I'd like the servo for a control surface to come out of the wing on its own access cover. Datum: the surface's hinge axis at its horn; y aft, z up, square to the cover. The opening's rim is 74 mm wide and 94 long, with 6 mm corners, from y = -109.1 to -15.1 and centred on x = -15. Its seat is at z = -12, and it takes four 2.9 mm tapping screws on 63 × 83 mm.

The servo has a standard case, 40.4 × 20 mm, with ear holes on 49.5 × 10. It lies on its side with its output along x, at y = -65, and its ears' seat at x = -18.6. Its 22 mm arm hangs down at x = -6.6 to -1.6 and swings 25 degrees each way. A pushrod 9 mm wide runs aft from it at x = 0 to the horn's pin at y = 0, z = -22. The pin at the arm has a 7 mm head and goes in from +x. Peak torque is 4 N m. It's in the airstream and the rain; 120 a year.

The cover has to be bracket and fairing at once, a shape with posts inside and a hollow bulge outside. Sintered PA12 makes it in one piece and takes tapping screws. Painted, it stands the weather.

A 2 mm plate fills the rim. Two posts, 10 × 8.7 mm and 20 mm tall, stand 0.3 mm off the case's ends and take the ear screws in 2.3 mm pilot holes. Peak torque puts 4 / 0.022 = 182 N on the rod. If one post takes all of that at mid-height, it sees 1.8 N m on 126 mm³, about 14 MPa. The torque itself adds about 1 MPa along the posts, and the rod's offset to the side about 6.

Arm and rod hang through the plate into a blister 20 mm wide that reaches z = -33. Its sides are 1.6 mm thick and its floor 2.2, which leaves 2.3 mm under the rod. The front slopes for the air; the rear is open where the rod leaves. Where slope and floor meet, the edge is sharp inside, so it's rounded by only 6 mm outside, which leaves 1.6 mm of wall. A radius of 20 mm would leave 0.8. A 7.6 mm hole in the +x side lets the pin and its driver in, so rod and servo can be joined on the bench.

CAD program (CadQuery, mm):

```python
"""Right servo cover. It carries the servo on two posts, and fairs arm and pushrod."""

import cadquery as cq

PRINT_WALL = 1.6
RIB = 3
BOND = 0.1
CUTTER = 6  # least radius of a routed corner
PILOT, PILOT_CLEAR = 2.3, 3.2  # for 2.9 tapping screws
WEB_AT = 12  # the rear web, ahead of the hinge
ARM, SERVO_AHEAD, SERVO_EARS_X = 22, 65, -18.6
WELL_X = -15
WELL_WIDTH = 74
WELL_LENGTH = 94
WELL_FLOOR = -12
COVER = 2
BLISTER_WIDTH, BLISTER_DEPTH = 18, 33
SERVO_LENGTH = 40.4
SERVO_WIDTH = 20
SERVO_AXIS = 10.1
SERVO_HOLES = (49.5, 10)


def corners(x_pitch, y_pitch):
    return [(x * x_pitch / 2, y * y_pitch / 2) for y in (-1, 1) for x in (1, -1)]


def block(x0, x1, y0, y1, z0, z1):
    return cq.Workplane(origin=(x0, y0, z0)).box(x1 - x0, y1 - y0, z1 - z0, centered=False)


CAP_HEADS = {3: (5.5, 3, 2.5), 4: (7, 4, 3), 5: (8.5, 5, 4), 6: (10, 6, 5)}  # ISO 4762: diameter, height, key
SERVO_MIDDLE = SERVO_AXIS - SERVO_LENGTH / 2
SERVO_Z = WELL_FLOOR + SERVO_WIDTH / 2
WELL_BACK = -WEB_AT - RIB - BOND

case_front, case_back = -SERVO_AHEAD + SERVO_AXIS - SERVO_LENGTH, -SERVO_AHEAD + SERVO_AXIS


def blister(wall, half_width):
    return (
        cq.Workplane("YZ", origin=(-1, 0, 0))
        .polyline([
            (WELL_BACK - WELL_LENGTH + 4 + 7 * wall, WELL_FLOOR),
            (-SERVO_AHEAD - 15, wall - BLISTER_DEPTH),
            (WELL_BACK - 8 + 9 * wall, wall - BLISTER_DEPTH),
            (WELL_BACK - 3 + 9 * wall, WELL_FLOOR),
        ])
        .close()
        .extrude(half_width, both=True)
    )


cover = (
    cq.Workplane("XY", origin=(WELL_X, WELL_BACK - WELL_LENGTH / 2, WELL_FLOOR))
    .rect(WELL_WIDTH, WELL_LENGTH)
    .extrude(-COVER)
    .edges("|Z")
    .fillet(CUTTER)
    .pushPoints(corners(WELL_WIDTH - 11, WELL_LENGTH - 11))
    .hole(PILOT_CLEAR)
)

fairing = (
    blister(0, BLISTER_WIDTH / 2 + 1)
    .edges(cq.selectors.NearestToPointSelector((-1, -SERVO_AHEAD - 15, -BLISTER_DEPTH)))
    .fillet(6)  # the edge is sharp inside, so a larger radius would thin the wall
)
cover = cover.union(fairing).cut(blister(PRINT_WALL + 0.6, BLISTER_WIDTH / 2 + 1 - PRINT_WALL))
cover = cover.union(
    block(WELL_X, WELL_X + WELL_WIDTH / 2 - CUTTER, WELL_BACK - 3, WELL_BACK, WELL_FLOOR - COVER, WELL_FLOOR)
)

for y0, y1 in ((case_front - 9, case_front - 0.3), (case_back + 0.3, case_back + 9)):
    cover = cover.union(block(SERVO_EARS_X - 10, SERVO_EARS_X, y0, y1, WELL_FLOOR, WELL_FLOOR + SERVO_WIDTH))

pilots = (
    cq.Workplane("YZ", origin=(SERVO_EARS_X, -SERVO_AHEAD + SERVO_MIDDLE, SERVO_Z))
    .pushPoints(corners(*SERVO_HOLES))
    .circle(PILOT / 2)
    .extrude(-10)
)
pin_hole = (
    cq.Workplane("YZ", origin=(0, -SERVO_AHEAD, SERVO_Z - ARM))
    .circle(CAP_HEADS[4][0] / 2 + 0.3)
    .extrude(BLISTER_WIDTH)
)  # for the pushrod's pin

result = cover.cut(pilots).cut(pin_hole)
```
